- Seals the vacuum pocket under a small instrument that stands on a flat metal platen.
- Sits in a ring groove in the aluminium base: 38.5 mm inner and 49 mm outer diameter, floor 1.35 mm above the base's metal rim. The inner wall is 0.75 mm high.
- It may stand below the rim when free, but must then give way so that the instrument rests on metal.
- The instrument weighs 0.58 kg. With no vacuum, its weight alone must bring it down on to the metal.
- Vacuum is 60 kPa below atmosphere, inside the ring. The hold needed at the centre is 102 N.
- The instrument is slid about on the platen; room air, isopropanol wipes.
- 500 a year.

Hold sets the diameter: 102 N at 60 kPa needs 1,700 mm², a 46.5 mm circle. The sealing edge is 48 mm across, and the air presses on that circle with 109 N, but not all of it holds the instrument: outside the foot it presses on the lip, which rests on the platen. A small foot of 41.5 mm would give 81 N, and the lip, held at its root and borne at its edge, would pass at most about five eighths of its 27 N to the foot. That makes 98 N at best, 4 N short, so the foot is broad and the lip short. The foot's 46 mm circle gives 99.7 N, and the lip passes on at least 4.4 N, half of its 8.9 N, even if its root turns like a hinge. Less the 0.9 N with which the bent lip pushes back, the hold is 103 N.

A solid ring would carry the 5.7 N of weight on rubber, so this is a lip. It is 0.36 mm thick, flares outward from the foot and stands 0.3 mm beyond the rim as moulded. Bending it flat should take about 0.9 N, an estimate to be tested; at twice the thickness it would take eight times that, more than the weight. Because it flares outward, outside air reaches its back and presses it on to the platen. Its free outside diameter is 48.4 mm, which leaves 0.3 mm to the groove's wall for it to move.

The foot is 3.75 mm wide where it is bonded to the groove's floor, and the inner wall centres it. Nitrile of 50 Shore A is compression moulded in two plates that part behind the lip's end, so no flash lies on the sealing edge.

The model, in OpenSCAD:

```openscad
// Base ring. Lip seal of 50 Shore A, as moulded. Its foot is bonded into the groove; the lip flares outward, so the air presses it on to the platen. Origin on the platen

$fn = 96;

ring_id = 38.5;
ring_groove_h = 1.35;  // the lip ring's groove runs round the pocket's edge
ring_foot_d = 46;  // the air holds the base on this circle, and on little of the lip outside it
ring_foot_t = 0.9;
lip_root_d = 45.6;
lip_edge_d = 48;
lip_end_w = 0.2;
lip_end_h = 0.3;
lip_proud = 0.3;  // beyond the metal rim as moulded; under 1 N of the unit's 5.7 N of weight bends it back

sole = ring_groove_h - ring_foot_t;

module ring() {
    rotate_extrude()
        polygon([
            [ring_id / 2, ring_groove_h],
            [ring_id / 2, sole],
            [lip_root_d / 2, sole],
            [lip_edge_d / 2, -lip_proud],
            [lip_edge_d / 2 + lip_end_w, lip_end_h - lip_proud],
            [ring_foot_d / 2, sole + lip_end_h],  // the lip's back meets the foot
            [ring_foot_d / 2, ring_groove_h]
        ]);
}

ring();
```
